A small model servo is closed from below by this cap, which covers the motor's tail, the wiring and the circuit board and clamps the lead's grommet against engine vibration. Measured from the centre of its 35.8 x 15 mm joint with the body, heights upwards, the 17 mm motor at x -8.55 reaches down to -0.4 mm, its shaft's tail to -0.9 and its solder tags to -2.1; the board's underside is at +3.8, in a bay from x 0.9 to 16.7 and 12.6 mm wide, and a 4 mm foam pad under it must be squeezed by a quarter; the grommet's 5.8 x 3.0 mm neck is centred at -0.6 in the end wall at +x, with a 6.6 x 3.7 mm flange just inside the wall. Four M1.6 screws at ±16.3, ±5.9 have heads 3.2 mm across and 1.3 high that seat at -2.7, nothing may hang lower than -6.5, and 5,000 caps are needed a year.

The cap is milled from 6061-T6, 3.8 mm thick, in two set-ups: the inside with the outline, then the underside.

Two trays leave a 1.0 mm floor, which clears the solder tags by 0.7 mm and gives the wires room. A shallow well, open at both sides, clears the motor by 0.15 mm, so the cap never pushes on it.

Between the trays stands a bridge 5.6 mm wide. It rises 0.8 mm into the bay with 0.1 mm of play at each side, and leaves 3.0 mm under the board for the 4 mm pad.

The end notch reaches down to -1.95. With the body's half it closes on the grommet.

The corners are cut back for the screw heads, with 2.7 mm of metal under each. The heads end up 0.2 mm below the cap, at -4.0, well inside the limit.

The model, in OpenSCAD:

```openscad
// Bottom cap. Heights count from the outer ends of the screw heads, 4.0 mm below the joint with the body.

$fn = 96;
eps = 0.01;

CASE_L = 35.8;
CASE_W = 15.0;
CORNER_R = 1.5;
END_X = CASE_L / 2;
BASE_Z = 0.2;
LOW_SEAM = BASE_Z + 3.8;
HIGH_SEAM = LOW_SEAM + 17.5;
// inside corners left by the 1.5, 3 and 5 mm cutters
FINE_R = 0.8;
SMALL_R = 1.6;
DEEP_R = 2.6;
SCREW_CLEAR = 1.7;
SCREW_HEAD_H = 1.3;
CASE_SCREWS = [for (sx = [-1, 1], sy = [-1, 1]) [sx * 16.3, sy * 5.9]];
MOTOR_X = -8.55;
MOTOR_D = 17.0;
CAN_L = 14.6;
END_CAP_H = 0.8;
MOTOR_Z = HIGH_SEAM - 2.5;
MOTOR_FOOT_Z = MOTOR_Z - CAN_L - END_CAP_H;
MOTOR_WELL_Z = MOTOR_FOOT_Z - 0.15;  // the motor hangs from the body, clear of this cap
WINDOW_W = 9.1;
MOTOR_BORE_D = MOTOR_D + 0.04;
BAY_X1 = 16.7;
BAY_Y = 6.3;
RELIEF_X = 14.5;
RELIEF_Y = 4.1;
RELIEF_Z = SCREW_HEAD_H;
BASE_CHAMFER = 0.25;
TRAY_Z = BASE_Z + 1.0;
TRAY_X = 13.6;
TRAY_Y = 5.5;
BRIDGE_X0 = 4.4;
BRIDGE_X1 = 10.0;
BRIDGE_Z = LOW_SEAM + 0.8;
BRIDGE_PLAY = 0.1;
PAD_X = (BRIDGE_X0 + BRIDGE_X1) / 2;
LEAD_Z = 3.4;
GROMMET_NECK = [5.8, 3.0];
GROMMET_COLLAR = [6.6, 3.7];
GROMMET_GAP = 0.9 * GROMMET_NECK[1];


// An upright round hole
module hole(x, y, diameter, z0, z1) {
    translate([x, y, z0])
        cylinder(d = diameter, h = z1 - z0);
}

// A plan outline extruded between two heights
module raised(z0, z1) {
    translate([0, 0, z0])
        linear_extrude(height = z1 - z0)
            children();
}

module rounded_plan(length, width, radius, x = 0) {
    translate([x, 0])
        offset(r = radius)
            square([length - 2 * radius, width - 2 * radius], center = true);
}

module case_plan(inset = 0) {
    rounded_plan(CASE_L - 2 * inset, CASE_W - 2 * inset, CORNER_R - inset);
}

module window_plan() {
    translate([MOTOR_X, 0]) {
        circle(d = MOTOR_BORE_D);
        square([WINDOW_W, 2 * CASE_W], center = true);
    }
}

// The gap in the end wall that holds the grommet's neck.
module notch_plan() {
    translate([END_X, 0])
        square([2 * (END_X - BAY_X1) + 2 * SMALL_R, GROMMET_NECK[0]], center = true);
}

module motor_tray_plan() {
    rounded_plan(TRAY_X + BRIDGE_X0, 2 * TRAY_Y, DEEP_R, (BRIDGE_X0 - TRAY_X) / 2);
}

module lead_tray_plan() {
    rounded_plan(BAY_X1 - BRIDGE_X1, GROMMET_COLLAR[0] + 0.4, FINE_R, (BAY_X1 + BRIDGE_X1) / 2);
}

module bridge_plan() {
    translate([PAD_X, 0])
        square([BRIDGE_X1 - BRIDGE_X0, 2 * (BAY_Y - BRIDGE_PLAY)], center = true);
}

module reliefs_plan() {
    for (sx = [-1, 1], sy = [-1, 1])
        translate([sx * (RELIEF_X + 4), sy * (RELIEF_Y + 4)])
            rounded_plan(8, 8, SMALL_R + 0.2);
}


union() {
    difference() {
        hull() {
            raised(BASE_Z, LOW_SEAM) case_plan(BASE_CHAMFER);
            raised(BASE_Z + BASE_CHAMFER, LOW_SEAM) case_plan();
        }
        raised(BASE_Z - eps, RELIEF_Z) reliefs_plan();
        raised(MOTOR_WELL_Z, LOW_SEAM + eps) window_plan();
        raised(LEAD_Z - GROMMET_GAP / 2, LOW_SEAM + eps) notch_plan();
        // Trays for the wires
        raised(TRAY_Z, LOW_SEAM + eps) {
            motor_tray_plan();
            lead_tray_plan();
        }
        for (p = CASE_SCREWS)
            hole(p[0], p[1], SCREW_CLEAR, RELIEF_Z - eps, LOW_SEAM + eps);
    }
    // Between the trays, a bridge that enters the electronics bay and carries the pad
    raised(LOW_SEAM - eps, BRIDGE_Z) bridge_plan();
}
```
